Two upright plates carry counterweights behind a lifting arm. They are clamped to the arm's box-section link, and this part is the clamp's lower half.

- Link: 180 mm wide and 120 mm high, with outer corners of 16 mm radius. Datum: the centre line of its underside.
- Plates: 12 mm thick, standing beside the link from 110 to 122 mm off the centre line. Their lower edges are level with the link's underside.
- Upper half: a bar across the link's top and through both plates. Two M16 bolts come down from it, 142 mm either side of the centre line.
- The counterweights push the plates, and with them the upper half, up off the link with about 10 kN.
- At least 100 mm is free below the link. Nuts would be hard to hold there.
- It must come off for service.
- Yearly need: 30.

This is a beam across the underside, pulled up by a bolt at each end. The plates push the upper bar up, the bolts pass that pull to this part, and it bears on the link. The link's flat ends 74 mm from the centre, so each bolt pulls with 5 kN on a lever of 68 mm. That is 340 N m over 3,330 mm³, about 100 MPa, which a 50 × 20 mm section in S355 carries easily. The plates' edges, 20 mm inside the bolts, take most of the bolts' preload, but this bends the strap too. The usual 200 N m for M16 bolts of grade 8.8 gives about 80 kN each. With the load's 5 kN on the 48 mm from the plates' outer faces to the end of the link's flat, that makes 80 × 20 + 5 × 48 = 1,840 N m, or about 550 MPa, and the strap would stay bent. So the bolts are tightened to only 60 N m, with thread lock. That gives about 24 kN each, 720 N m and 216 MPa, where 20 mm plate of S355 yields at 345 MPa.

The length is 324 mm, which leaves 20 mm beyond each bolt's centre. The bolts screw straight into its two M16 holes, so nobody has to hold a nut under the arm.

It is laser cut from 20 mm plate with 8 mm corner radii, then drilled and tapped. It needs no bends or welds, and comes away once the two bolts are out. Prop both the arm and the counterweights before loosening them: only this clamp ties the two together, and without it the weights swing down behind and the arm can drop in front.

The part in build123d (millimetres):

```python
"""Tail strap. Its top, at z = 20, bears on the link's underside; y runs across the link."""

import math
from build123d import *

STRAP_W = 50
STRAP_T = 20
STRAP_Y = 142
STRAP_END = 20


def outline(corners, bevel=False):
    """A face through corners (x, y) or (x, y, size): rounded with that radius, or chamfered. A negative size is always a radius."""
    corners, runs = [c for k, c in enumerate(corners) if tuple(c[:2]) != tuple(corners[k - 1][:2])], []
    for a, b, c in zip(corners[-1:] + corners[:-1], corners, corners[1:] + corners[:1]):
        here, size = Vector(b[:2]), b[2] if len(b) > 2 else 0
        rounded, size = size < 0 or (size > 0 and not bevel), abs(size)
        u, v = (Vector(a[:2]) - here).normalized(), (Vector(c[:2]) - here).normalized()
        half = math.radians(u.get_angle(v)) / 2
        back = size / math.tan(half) if rounded else size
        crown = here + (u + v).normalized() * (size / math.sin(half) - size) if rounded else None
        runs.append((here + u * back, crown, here + v * back))
    edges = []
    for (start, crown, end), (following, _, _) in zip(runs, runs[1:] + runs[:1]):
        if (end - start).length > 1e-6:
            edges.append(Edge.make_line(start, end) if crown is None else Edge.make_three_point_arc(start, crown, end))
        if (following - end).length > 1e-6:
            edges.append(Edge.make_line(end, following))
    face = Face(Wire(edges))
    return face if face.normal_at().Z > 0 else -face


def rectangle(w, h, r=0):
    return outline([(-w / 2, -h / 2, r), (w / 2, -h / 2, r), (w / 2, h / 2, r), (-w / 2, h / 2, r)])


def holes(points, d, plane=Plane.XY):
    """Through holes, square to the plane."""
    with Locations(*[plane * Pos(*p) for p in points]):
        Hole(d / 2)


hole = 16

with BuildPart() as p:
    extrude(rectangle(STRAP_W, 2 * (STRAP_Y + STRAP_END), 8), STRAP_T)
    holes([(0, -STRAP_Y), (0, STRAP_Y)], hole)

result = p.part
```
